This is the thigh half of a motor-driven prosthetic knee. It turns the socket and passes the wearer's weight to the bearings. z runs along the knee axis from the leg's middle, x rearward, y up.

- Bearings: two of 76.2 mm outside diameter at z −15.5 to −2.8, with a 76.2 mm seal at the mouth, z −18; one of 40 mm bore at z 38 to 45.
- Gear cup: 51 mm outside up to z 34.3, 32 mm boss seated at z 36.5, eight M5 on a 24 mm circle, 89 N·m. A 74 mm flange stands still inside.
- Alignment plate: 52 (x) × 34 mm, four M5 on 39 × 21 mm, at most 50 mm above the axis.
- Stop pads, z −18 to 17: extended, at y 17.5, x −45.8 to −38.6, 5.8 kN; flexed, against a face at x 26, y 37.4 to 44.6.
- Sensor magnet on a 5 mm stem, outer end.
- Room below the axis: radius 41 to z 35.6, then 31 to z 38.2.
- Weight 2,065 N; up to 75 °C; 200 a year.

Weight, gear torque and stop force meet here, so I make one piece: turned from 7075-T6 bar, with the saddle and stop nose milled on it. No joint then lies between the alignment plate's seat and the bearings.

The large seat is 76.15 mm. Its 0.05 mm of shrink matches what aluminium gains on a steel ring over 55 K. The wall outside it is only 1.9 mm, but the saddle backs it where the weight comes in.

The cup bolts to a 3.3 mm end wall. 89 N·m at 12 mm radius is 7.4 kN, or 0.93 kN for each of eight screws. Their heads sit in a 33 mm recess inside the hub, so the small bearing fits round them.

The saddle's top is 45 mm above the axis. Its M5 threads are 8.7 mm deep, and their holes leave about 1 mm above the bearing seat, so it can hardly go lower. The nose offers a face 35 mm long and 7.9 mm deep, which covers the pad.

The part in build123d (millimetres):

```python
"""Output drum."""

import math
from build123d import *

LEAD_IN = 0.3
PRESS = 0.01  # of small rings, spigots and pins
SHRINK_FIT = 0.05
PITCH = {2: 0.4, 2.5: 0.45, 3: 0.5, 4: 0.7, 5: 0.8, 6: 1, 8: 1.25}
TAP_DRILL = {2: 1.6, 2.5: 2.05, 3: 2.5, 4: 3.3, 5: 4.2, 6: 5, 8: 6.8}
CLEARANCE = {2: 2.4, 2.5: 2.9, 3: 3.4, 4: 4.5, 5: 5.5, 6: 6.6}
CHEEK_BEARING, THIN_BEARING = (60, 76, 8), (63.5, 76.2, 6.35)  # bore, outside diameter, width
HUB_BEARING = (40, 52, 7)
TAIL_BEARING, NOSE_BEARING = (10, 19, 5), (12, 21, 5)
HOUSING_FACE = -28
SPACER_W = 4.5
MOTOR_CHEEK_INNER = HOUSING_FACE + CHEEK_BEARING[2]
THIN_BEARING_AT = [MOTOR_CHEEK_INNER + SPACER_W + k * THIN_BEARING[2] for k in range(2)]
BEARINGS_END = THIN_BEARING_AT[1] + THIN_BEARING[2]
HUB_BEARING_AT = 38
FLANGE_R = 37
GEAR_AT = 7.5
GEAR_L = 29
CUP_BOSS_D = 32
CUP_END = GEAR_AT + GEAR_L
CUP_STEM_D = 5
DRUM_R, DRUM_MOUTH, DRUM_END = 40, -18, 35
HUB_FLOOR, HUB_RECESS_D = 39.8, 33
CUP_ROOM_R, DRUM_STEP_R, DRUM_END_WALL = 27, 30.5, 4
SADDLE_END, SADDLE_TOP, SADDLE_HALF = 17, 45, 26
STOP_Z = 17.5
NOSE_Y = -46
NOSE_ROOT = -38.1
PYRAMID_SCREWS = [(x, y) for x in (-10.5, 10.5) for y in (-19.5, 19.5)]


def polar(radius, count, start=0):
    return [(radius * math.cos(a), radius * math.sin(a)) for a in (math.radians(start + 360 * k / count) for k in range(count))]


CUP_SCREWS = polar(12, 8)
ADD = Mode.ADD
CUT = Mode.SUBTRACT
Y = Vector(0, 1, 0)
Z = Vector(0, 0, 1)


def outline(points, grow=0):
    """A polygon of (u, v) or (u, v, corner radius), grown all round."""
    with BuildSketch(mode=Mode.PRIVATE) as sketch:
        corners = [p[:2] for p in points]
        turning = sum(a[0] * b[1] - a[1] * b[0] for a, b in zip(corners, corners[1:] + corners[:1]))
        Polygon(*(corners if turning > 0 else corners[::-1]), align=None)
        for u, v, radius in (p for p in points if len(p) == 3):
            fillet(sketch.vertices().sort_by_distance((u, v, 0))[0], radius)
        if grow:
            offset(amount=grow, kind=Kind.INTERSECTION)
    return sketch.sketch


def box(u0, v0, u1, v1, radius=0):
    """A rectangle between two corners."""
    return outline([(u, v, radius) if radius else (u, v) for u, v in ((u0, v0), (u1, v0), (u1, v1), (u0, v1))])


def discs(d, centres=((0, 0),)):
    with BuildSketch(mode=Mode.PRIVATE) as sketch:
        with Locations(*[tuple(c[:2]) for c in centres]):
            Circle(d / 2)
    return sketch.sketch


def blend(radius):
    """Rounds the inside corners of the open sketch."""
    offset(amount=radius)
    offset(amount=-radius)


def along_z(sketch, z0, z1, mode=ADD):
    """Extrudes a sketch drawn in (x, y)."""
    return extrude(Plane.XY.offset(z0) * sketch, z1 - z0, dir=Z, mode=mode)


def chamfered(profile):
    """A closed profile whose corners (r, z, size) are broken at 45 degrees."""
    points = []
    for k, p in enumerate(profile):
        for q in (profile[k - 1], profile[(k + 1) % len(profile)]) if len(p) == 3 else ():
            share = p[2] / math.dist(p[:2], q[:2])
            points.append((p[0] + (q[0] - p[0]) * share, p[1] + (q[1] - p[1]) * share))
        points += [p] if len(p) == 2 else []
    return points


def turned(profile, mode=ADD):
    """Revolves a profile of (r, z) or (r, z, chamfer) about z."""
    return revolve(Plane.XZ * outline(chamfered(profile)), Axis.Z, mode=mode)


def at(point, way=Z):
    """A place on a face that looks along way."""
    return Location(Plane(tuple(point), z_dir=way))


def on_y(points, y, way=1):
    return [at((u, y, v), Y * way) for u, v, *_ in points]


def bore(places, profile):
    tool = Solid.revolve((Plane.XZ * outline(profile)).face(), 360, Axis.Z)
    add([place * tool for place in places], mode=CUT)


def tapped(places, size, depth):
    """Blind threads, drilled 1.6 pitches deeper than they are tapped."""
    r, floor = TAP_DRILL[size] / 2, depth + 1.6 * PITCH[size]
    bore(places, [(0, 0), (size / 2, 0), (size / 2, -depth), (r, -depth), (r, -floor), (0, -floor - r * math.tan(math.radians(20)))])


SEAT_R, CHEEK_SEAT_R = ((bearing[1] - SHRINK_FIT) / 2 for bearing in (THIN_BEARING, CHEEK_BEARING))
HUB_R, TAIL_R, NOSE_R = ((bearing[0] + PRESS) / 2 for bearing in (HUB_BEARING, TAIL_BEARING, NOSE_BEARING))
HUB_BEARING_END = HUB_BEARING_AT + HUB_BEARING[2]
HUB_END = HUB_BEARING_END - 0.4
DRUM_STEP_END = HUB_BEARING_AT - 0.4
DRUM_OUTSIDE = [(DRUM_R, DRUM_MOUTH), (DRUM_R, DRUM_END, 2), (DRUM_STEP_R, DRUM_END), (DRUM_STEP_R, DRUM_STEP_END, 1), (21.5, DRUM_STEP_END), (21.5, HUB_BEARING_AT),
                (HUB_R, HUB_BEARING_AT), (HUB_R, HUB_END, 0.5)]
DRUM_INSIDE = [(SEAT_R, DRUM_MOUTH, 0.5), (SEAT_R, BEARINGS_END), (FLANGE_R + 0.4, BEARINGS_END), (FLANGE_R + 0.4, DRUM_END - DRUM_END_WALL, 1), (CUP_ROOM_R, DRUM_END - DRUM_END_WALL, 0.5),
               (CUP_ROOM_R, CUP_END - 1.5, 0.5), (CUP_BOSS_D / 2, CUP_END - 1.5), (CUP_BOSS_D / 2, CUP_END), (CUP_STEM_D / 2, CUP_END), (CUP_STEM_D / 2, HUB_FLOOR),
               (HUB_RECESS_D / 2, HUB_FLOOR), (HUB_RECESS_D / 2, HUB_END, LEAD_IN)]


def drum_outline():
    """The drum with its saddle for the pyramid and the nose that meets the extension stop."""
    with BuildSketch(mode=Mode.PRIVATE) as sketch:
        Circle(DRUM_R)
        add(outline([(0, 0), (SADDLE_HALF, 0), (SADDLE_HALF, SADDLE_TOP, 1), (-32, SADDLE_TOP, 10), (NOSE_Y, 24, 20), (NOSE_Y, STOP_Z), (0, STOP_Z)]))
        blend(7)
        add(box(NOSE_Y - 1, 0, NOSE_ROOT, STOP_Z) - discs(2 * DRUM_R), mode=CUT)
    return sketch.sketch


with BuildPart() as drum:
    turned(DRUM_OUTSIDE + DRUM_INSIDE[::-1])
    along_z(drum_outline() - discs(2 * DRUM_R), DRUM_MOUTH, SADDLE_END)
    along_z(discs(CLEARANCE[5], CUP_SCREWS), CUP_END, HUB_FLOOR, CUT)
    tapped(on_y([(y, x) for x, y in PYRAMID_SCREWS], SADDLE_TOP), 5, 8.7)

result = drum.part
```
